This tube is the last pillar of a walking robot; the hip line is origin and X axis, Z runs along the pillar. It takes a 36 mm square servo (front at x -22, 20.5 mm horn on the hip line, M2.5 threads at y ±15.5, z -23), two 17 x 22.5 mm carriages at z ±87 (M2 on 12x8 mm, outer face y -28.5), racks to x 19.5 and y ±27.4, a 27.7 mm pinion entering sideways at x -4, z -24, feet stopping at z ±100, and a 59x61.5 mm cover at x 26, centred on z -2.75, with M2 screws at y ±26, z -30 and 24.5. In front, at x -28.8, the next pillar turns ±150° on a 21 mm hub against a 2.5 mm ring of 49.4 mm bore; its 3 mm pin at radius 29.3 stops at 155°, a flat 3.9 mm lead coils between, and its 12.8 x 5.4 mm plug passes into this tube; five a year.

The hard part is the front, where a lead must coil in the gap to a turning neighbour. I sink a dish of 23.5 mm radius into the face, down to a floor 1 mm thick in front of the servo. That leaves 5.8 mm of depth for the 3.9 mm lead. The dish's rim stands 2 mm proud and is 49 mm across, so it centres the ring with 0.2 mm all round. A curved fin holds the lead's outer end against the wall, a rounded slot beside the servo lets it in, and a lug inside takes its tie. A raised block meets the neighbour's pin at 155°.

The rest is a 52 x 62 x 200 mm tube in ABS, printed on end, with supports under the dish, the stop block, the lower carriage stop, the window heads, and the head and upper lugs of the cover's opening. Walls are 0.9 to 1 mm for low mass, and 2 mm at the mouths for the feet. Pads with stops locate the carriages, and 38 x 29 mm windows pass the pinion.

The part in build123d (millimetres):

```python
"""Rear housing. Pillar 4, with its guides behind the narrow face at -Y."""

import math
from build123d import *

PLAY = 0.3  # on each side of the cover; in all for the tie's slot and the lead behind its keeper
SEAT_PLAY = 0.2  # beside a bought part
LEAD_IN, WIDE_LEAD_IN = 0.4, 0.8
THIN_T, RIB_T = 0.9, 1.6  # two beads, and four
M2_CLEAR = 2.4
M25_CLEAR = 2.8
M2_INSERT = 3
SERVO_SIDE = 36
SERVO_NOSE = 11.25  # from each axis to the end next to it
AXIS_OFFSET = 24  # from the hip axis to the slide axis
SERVO_FRONT = -22
SERVO_BOTTOM = -AXIS_OFFSET - SERVO_NOSE
SERVO_SCREW_PITCH, SERVO_SCREW_Z = 31, -23
SERVO_SCREW_Y = (SERVO_SCREW_PITCH / 2, -SERVO_SCREW_PITCH / 2)
HORN_PROUD = 2
GUIDE_H = 8
CARRIAGE_W = 17
CARRIAGE_L = 22.5
CARRIAGE_ALONG = 8
CARRIAGE_ACROSS = 12
HOUSING_W, HOUSING_D, HOUSING_L = 52, 62, 200
FRONT, BACK, SIDE = -HOUSING_W / 2, HOUSING_W / 2, HOUSING_D / 2
WALL = 1
BELT_HALF = 42  # beyond the windows only the wall with the guides is thicker than two beads
MOUTH_WALL, MOUTH_L = 2, 1.2
WINDOW_W, WINDOW_L, WINDOW_R, WINDOW_Z = 38, 29, 5, 24.5
HORN_HOLE_D = 21.5
SERVO_CBORE_D, SERVO_CBORE_L = 5.6, 1.5
CARRIAGE_Z, CARRIAGE_CBORE_D, CARRIAGE_CBORE_L = 87, 4.4, 0.5
CARRIAGE_PAD_W, CARRIAGE_PAD_L, SHOULDER_H = 20, 14, 0.8
CARRIAGE_STOP_W, CARRIAGE_STOP_H = 7, 2
LUG_T = 6  # the cover's screws end 0.9 inside these lugs
GUARD_GAP, GUIDE_X, GUIDE_Z = 0.5, 16, 43  # fins and lugs stand round the racks, which can't leave their way
SEAT_D, CHEEK_H, CHEEK_Z = 8.6, 3, (-27, -19)  # the servo's seat
CHEEK_Y = SERVO_SIDE / 2 + SEAT_PLAY
SLIDER_D = 43
CHANNEL_DEPTH = 1
RAIL_SEAT = SLIDER_D / 2 - CHANNEL_DEPTH
PINION_W = 7.4
PINION_Y = SERVO_SIDE / 2 + HORN_PROUD
RACK_OUT = PINION_Y + PINION_W
RING_T = 2.5
END_PLAY = 0.3  # a printed running fit: the ring touches at 0.65 degrees of tilt, feet would at 1.3
HIP_GAP = RING_T + END_PLAY
DISH_R, DISH_FLOOR, RIM_H = 23.5, SERVO_FRONT - WALL, 2  # the room round the hub in which a hip's lead is coiled
HIP_STOP = 155
STOP_PIN_D = 3
STOP_R = 29.3
STOP_H = HIP_GAP - 0.5
COVER_SCREW_Y, COVER_SCREW_Z, COVER_EDGE = 26, (-30, 24.5), 3.5  # the same on every pillar; behind this last one no other stands in their way
COVER_SCREWS = [(way * COVER_SCREW_Y, z) for z in COVER_SCREW_Z for way in (1, -1)]
COVER_W, COVER_L, COVER_MID = 2 * (COVER_SCREW_Y + COVER_EDGE), COVER_SCREW_Z[1] - COVER_SCREW_Z[0] + 2 * COVER_EDGE, sum(COVER_SCREW_Z) / 2
COVER_EAR_T = 2.4
KEY_AT, KEY_SIZE = (14, COVER_MID - COVER_L / 2), (8, 4)  # a tab of the housing in a notch: a cover fits one way only
MR30_W = 12.8
PASS_W, PASS_T, PASS_R = MR30_W + 1, 6.5, 1.5  # a hole that passes a plug
TRUNK_D = 1.3
TIE_W = 2.5
TIE_T = 1
LEAD_TIE_AT = (-16, CHEEK_Y + PASS_T - TRUNK_D / 2, 0)
LEAD_GAP = TRUNK_D + PLAY
DISH_KEEPER = (116, 135)
RAIL_SIDE = (-1, 1, 1, -1)  # the narrow face behind which the guides lie; two on each side balance the robot
UP = (Align.CENTER, Align.CENTER, Align.MIN)
DOWN = (Align.CENTER, Align.CENTER, Align.MAX)


def prism(plane, points, start, end, mode=Mode.ADD):
    """A polygon on the plane, drawn out along its normal from start to end."""
    with BuildSketch(plane.offset(start)) as outline:
        with BuildLine():
            Polyline(*points, close=True)
        make_face()
    extrude(outline.sketch, amount=end - start, dir=plane.z_dir, mode=mode)


FRONT_WALL = Plane((FRONT, 0, 0), (0, -1, 0), (-1, 0, 0))
BACK_WALL = Plane.YZ.offset(BACK)


def tube(side):
    """What the housings share: mouths, windows, the guides' seats on this side, the servo's seat and the cover's opening."""
    pad, inside, inner, rear = RAIL_SEAT + GUIDE_H, SIDE - WALL, FRONT + WALL, BACK - WALL
    with BuildPart() as room:
        with Locations((0, side * (THIN_T - WALL) / 2, 0)):
            Box(HOUSING_W - 2 * THIN_T, HOUSING_D - WALL - THIN_T, HOUSING_L - 2 * MOUTH_L)
        chamfer(room.edges().filter_by(Axis.Z, reverse=True), MOUTH_WALL - WALL)
        Box(HOUSING_W, HOUSING_D, 2 * BELT_HALF, mode=Mode.SUBTRACT)
        Box(HOUSING_W - 2 * WALL, HOUSING_D - 2 * WALL, 2 * BELT_HALF)
    with BuildPart() as seat:  # a carriage's pad, with a shoulder on each side and a stop at the inner end, on a rib across the wall
        low, high, ramp = CARRIAGE_Z - CARRIAGE_PAD_L / 2, CARRIAGE_Z + CARRIAGE_PAD_L / 2, inside - pad
        stop, rib = CARRIAGE_Z - CARRIAGE_L / 2, RACK_OUT + GUARD_GAP
        prism(Plane.YZ, [(inside, low - ramp), (pad, low), (pad, high), (inside, high + ramp)], -CARRIAGE_PAD_W / 2, CARRIAGE_PAD_W / 2)
        for way in (1, -1):
            prism(Plane.YZ, [(inside, stop), (pad - SHOULDER_H, stop), (pad - SHOULDER_H, high), (inside, HOUSING_L / 2 - MOUTH_L)], way * (CARRIAGE_W / 2 + SEAT_PLAY), way * CARRIAGE_PAD_W / 2)
        prism(Plane.YZ, [(inside, stop), (rib, stop), (rib, stop - THIN_T), (inside, stop - THIN_T - 1)], FRONT, BACK)
        prism(Plane.YZ, [(inside, stop), (pad - CARRIAGE_STOP_H, stop), (pad - CARRIAGE_STOP_H, stop - THIN_T), (inside, stop - THIN_T - CARRIAGE_STOP_H - ramp)], -CARRIAGE_STOP_W / 2, CARRIAGE_STOP_W / 2)
    with BuildPart() as housing:
        Box(HOUSING_W, HOUSING_D, HOUSING_L)
        Box(HOUSING_W - 2 * MOUTH_WALL, HOUSING_D - 2 * MOUTH_WALL, HOUSING_L, mode=Mode.SUBTRACT)
        ends = housing.faces().filter_by(Plane.XY)
        chamfer([edge for face in ends for edge in face.inner_wires()[0].edges()], LEAD_IN)
        add(room.part, mode=Mode.SUBTRACT)
        for end in (0, 180):
            add(seat.part, rotation=(0, end, 90 - 90 * side))
        for way in (1, -1):
            # fins that lead the racks to the far slider
            fin, run = RACK_OUT + GUARD_GAP, SIDE - RACK_OUT
            for z in (GUIDE_Z, -GUIDE_Z):
                prism(Plane.YZ, [(way * SIDE, z - run), (way * fin, z - GUARD_GAP), (way * fin, z + GUARD_GAP), (way * SIDE, z + run)], GUIDE_X, GUIDE_X + RIB_T)
            # the servo's front seat: a boss and a cheek on each side
            with Locations(Plane.YZ.offset(inner)), Locations((way * SERVO_SCREW_PITCH / 2, SERVO_SCREW_Z)):
                Cone(SEAT_D / 2 + 1, SEAT_D / 2, SERVO_FRONT - inner, align=UP)
            lip = SERVO_FRONT + CHEEK_H
            prism(Plane.XZ, [(inner, CHEEK_Z[0] - lip + inner), (lip, CHEEK_Z[0]), (lip, CHEEK_Z[1]), (inner, CHEEK_Z[1])], way * CHEEK_Y, way * (CHEEK_Y + RIB_T))
            prism(Plane.XY, [(lip, way * CHEEK_Y), (lip, way * (CHEEK_Y + WIDE_LEAD_IN)), (lip - WIDE_LEAD_IN, way * CHEEK_Y)], SERVO_BOTTOM, 0, Mode.SUBTRACT)
        # back face: the cover's opening, with a lug in each corner and the key
        deep, lug = BACK - LUG_T, COVER_EDGE - PLAY
        for y, z in COVER_SCREWS:
            out, way = math.copysign(1, z), math.copysign(1, y)
            prism(Plane.XZ, [(rear, z - out * lug), (deep, z - out * lug), (deep, z + out * COVER_EDGE), (rear, z + out * (COVER_EDGE + LUG_T - WALL))], y - way * lug, way * inside)
        with Locations(BACK_WALL):
            with Locations((0, COVER_MID)):
                Box(COVER_W + 2 * PLAY, COVER_L + 2 * PLAY, COVER_EAR_T, align=DOWN, mode=Mode.SUBTRACT)
            with Locations(*COVER_SCREWS):
                Hole(M2_INSERT / 2, LUG_T + LEAD_IN)
        with BuildSketch(BACK_WALL):
            with Locations((0, COVER_MID)):
                Rectangle(COVER_W + 2 * (PLAY + LEAD_IN), COVER_L + 2 * (PLAY + LEAD_IN))
        extrude(amount=-LEAD_IN, taper=45, mode=Mode.SUBTRACT)
        with Locations(BACK_WALL), Locations(KEY_AT):
            Box(*KEY_SIZE, WALL, align=DOWN)
        # narrow faces: windows and carriage holes
        faces = {-1: Plane.XZ.offset(SIDE), 1: Plane.XZ.rotated((0, 0, 180)).offset(SIDE)}
        for face in faces.values():
            with BuildSketch(face):
                with Locations((0, WINDOW_Z), (0, -WINDOW_Z)):
                    RectangleRounded(WINDOW_W, WINDOW_L, WINDOW_R)
            extrude(amount=-MOUTH_WALL, mode=Mode.SUBTRACT)
        with Locations(faces[side]), Locations((0, CARRIAGE_Z), (0, -CARRIAGE_Z)), GridLocations(CARRIAGE_ACROSS, CARRIAGE_ALONG, 2, 2):
            CounterBoreHole(M2_CLEAR / 2, CARRIAGE_CBORE_D / 2, CARRIAGE_CBORE_L, SIDE - pad)
    return housing.part


def servo_holes():
    """For the horn and the two screws in a housing's front."""
    with Locations(FRONT_WALL):
        Hole(HORN_HOLE_D / 2, SERVO_FRONT - FRONT)
        with Locations(*[(y, SERVO_SCREW_Z) for y in SERVO_SCREW_Y]):
            CounterBoreHole(M25_CLEAR / 2, SERVO_CBORE_D / 2, SERVO_CBORE_L, SERVO_FRONT - FRONT)
    with Locations(Plane.YZ.offset(SERVO_FRONT)):
        Cone(HORN_HOLE_D / 2 - LEAD_IN, HORN_HOLE_D / 2 + LEAD_IN, 2 * LEAD_IN, align=DOWN, mode=Mode.SUBTRACT)


def tie_lug(x, y, z, d):
    """A fin on the front wall, with a slot for the tie that holds three cores of diameter d along X at this place."""
    way, half = math.copysign(1, y), 1.5 * d
    near, tip, under = y + way * d / 2, x + TIE_W, z - half - 2 * TIE_T - RIB_T
    prism(Plane.XZ, [(FRONT + WALL, z + half), (tip, z + half), (tip, under), (FRONT + WALL, under - tip + FRONT + WALL)], -near, -near - way * RIB_T)
    with Locations((x, near + way * RIB_T / 2, z - half)):
        Box(TIE_W + PLAY, RIB_T, TIE_T + PLAY, align=DOWN, mode=Mode.SUBTRACT)


side = RAIL_SIDE[3]

rim, seat = DISH_R + WALL, SERVO_FRONT - FRONT - WALL
with BuildPart() as housing:
    add(tube(side))
    with BuildSketch(Plane.XY):
        Polygon((FRONT - RIM_H, 0), (SERVO_FRONT, 0), (SERVO_FRONT, rim), (FRONT + WALL, rim + seat), (FRONT, rim + seat), (FRONT, rim), (FRONT - RIM_H + LEAD_IN, rim), (FRONT - RIM_H, rim - LEAD_IN), align=None)
    revolve(axis=Axis.X)
    with Locations(Plane.YZ.offset(DISH_FLOOR)):
        Cylinder(DISH_R, DISH_FLOOR - FRONT + RIM_H, align=DOWN, mode=Mode.SUBTRACT)
    # the block that the next pillar's pin meets, before the lead is taut
    half = 180 - HIP_STOP - math.degrees(math.asin(STOP_PIN_D / 2 / STOP_R))
    with BuildSketch(Plane.XZ.rotated((-half, 0, 0))):
        with Locations((FRONT, STOP_R)):
            Rectangle(STOP_H, STOP_PIN_D, align=(Align.MAX, Align.CENTER))
    revolve(axis=Axis.X, revolution_arc=2 * half)
    # the lead's way in, beside the servo, and the keeper that holds it along the wall
    with BuildSketch(Plane.YZ.offset(SERVO_FRONT)):
        with Locations((CHEEK_Y + PASS_T / 2, -TRUNK_D)):
            RectangleRounded(PASS_T, PASS_W, PASS_R)
    extrude(amount=FRONT - SERVO_FRONT - RIM_H, mode=Mode.SUBTRACT)
    with BuildSketch(Plane.YZ.offset(DISH_FLOOR)):
        with BuildLine(mode=Mode.PRIVATE) as middle:
            CenterArc((0, 0), DISH_R - LEAD_GAP - WALL / 2, 90 - DISH_KEEPER[1], DISH_KEEPER[1] - DISH_KEEPER[0])
        SlotArc(middle.edge(), WALL)
    extrude(amount=FRONT - RIM_H - DISH_FLOOR)
    tie_lug(*LEAD_TIE_AT, TRUNK_D)
    servo_holes()

result = housing.part
```
